- Keeps loose cables and fingers off a drive wheel inside a driverless truck's side bay.
- Datum: floor below the axle; x forward, y outward from the truck's centre line, z up.
- Wheel: 180 mm across, from y 245 to 295, axle at z 90. It moves 6.3 mm up and down with its suspension.
- Inboard: the suspension arm, whose screw heads reach y 248.
- Overhead: an electronics shelf at z 200, with nuts that hang down to z 198.
- Outboard: the truck's removable side panel, its inner face at y 323.5.
- It stands on the chassis floor at z 30, which has M4 threads at x ±115, y 261 and 286.
- It carries no load, but mustn't rattle. Lint and dry air.
- Two per truck, 600 a year.

Only 18 mm are free between the wheel and the shelf's nuts, and 11.7 mm at full suspension travel, so the guard is a thin strip that follows the wheel: 1.5 mm galvanised sheet, laser cut and bent six times. A rolled arch would follow it more closely, but bends need only the press brake.

Its top is 194 mm high inside, 14 mm above the wheel. At full suspension travel 7.7 mm remain, and outside it still clears the shelf's nuts by 2.5 mm. The uprights stand 10 mm from the tread. Sloped shoulders cut off the corners, which would only take up room in the bay.

The strip runs from y 251 to 296. That clears the arm's screw heads by 3 mm and covers all but the innermost 6 mm of the tread. Feet 24 mm long take two screws each. Galvanised sheet needs no paint.

A strip alone is open on its outer side. With the side panel off, fingers could reach the turning wheel there and be drawn into the 10 mm gap, and a loose cable could slip over the edge. So a cheek closes that side: a second 1.5 mm galvanised sheet in the strip's outline, its inner face at y 300. Its two upright edges are bent inward, lie 16 mm deep on the outside of the strip's uprights and are held there by two spot welds each. That leaves 5 mm to the wheel, 22 mm to the side panel and a slot of only 4 mm along the strip's top and shoulders. The cheek's lower edge is 4 mm above the chassis floor.

The cheek also covers the wheel's screws. To change a wheel, the guard is unscrewed, lifted just over the side panel's pins, which stand 2 mm above the floor, and drawn out sideways.

CAD program (CadQuery, mm):

```python
"""Wheel guard."""

import cadquery as cq

BASE_Z = 24
BASE_T = 6
FLOOR_Z = BASE_Z + BASE_T
GUARD_HALF, GUARD_TOP, GUARD_KNEE, GUARD_FOOT, GUARD_YS, GUARD_T = 100, 194, 57, 24, (251, 296), 1.5
CHEEK_Y, CHEEK_Z, CHEEK_LAP = 300, 34, 16  # inner face, lower edge, and how far its flanges lie on the uprights
CLEAR = {3: 3.4, 4: 4.5, 5: 5.5, 6: 6.6, 8: 9}  # ISO 273 clearance holes


def bent_section(points, thickness, radius):
    """Sheet along a line of corners, its thickness to the left; radius is the inner bend radius."""
    spots = [cq.Vector(*p) for p in points]
    lefts = [cq.Vector(a.y - b.y, b.x - a.x).normalized() for a, b in zip(spots, spots[1:])]
    mitres = [lefts[0], *((a + b) * (1 / (1 + a.dot(b))) for a, b in zip(lefts, lefts[1:])), lefts[-1]]
    backs = [s + m * thickness for s, m in zip(spots, mitres)]
    section = cq.Sketch().polygon([p.toTuple() for p in spots + backs[::-1] + spots[:1]])
    for k in range(1, len(spots) - 1):
        outer, inner = (spots[k], backs[k]) if lefts[k - 1].cross(lefts[k]).z > 0 else (backs[k], spots[k])
        for corner, r in ((outer, radius + thickness), (inner, radius)):
            section = section.reset().vertices(cq.selectors.NearestToPointSelector(corner.toTuple())).fillet(r)
    return section.reset()


GUARD_SCREWS = [(side * (GUARD_HALF + GUARD_FOOT - 9), y) for side in (1, -1) for y in (GUARD_YS[0] + 10, GUARD_YS[1] - 10)]

side = [(GUARD_HALF + GUARD_FOOT, FLOOR_Z), (GUARD_HALF, FLOOR_Z), (GUARD_HALF, GUARD_TOP - GUARD_KNEE), (GUARD_HALF - GUARD_KNEE, GUARD_TOP)]
outside, lap_y = GUARD_HALF + GUARD_T, GUARD_YS[1] - CHEEK_LAP
peak = GUARD_TOP + GUARD_HALF - GUARD_KNEE  # the lines of the two shoulders meet at this height

# closes the outer side; its flanges are spot-welded to the uprights
plan = [(-outside, lap_y), (-outside, CHEEK_Y), (outside, CHEEK_Y), (outside, lap_y)]
shoulders = cq.Workplane("XZ").polyline([(-peak, 0), (peak, 0), (0, peak)]).close().extrude(-2 * CHEEK_Y)
cheek = (
    cq.Workplane("XY", origin=(0, 0, CHEEK_Z))
    .placeSketch(bent_section(plan, GUARD_T, GUARD_T))
    .extrude(GUARD_TOP - CHEEK_Z)
    .intersect(shoulders)
)

section = [(-x, z) for x, z in side] + side[::-1]
guard = (
    cq.Workplane("XZ", origin=(0, GUARD_YS[0], 0))
    .placeSketch(bent_section(section, GUARD_T, GUARD_T))
    .extrude(GUARD_YS[0] - GUARD_YS[1])
    .copyWorkplane(cq.Workplane("XY", origin=(0, 0, FLOOR_Z + GUARD_T)))
    .pushPoints(GUARD_SCREWS)
    .hole(CLEAR[4], GUARD_T)
    .union(cheek)
)

result = guard
```
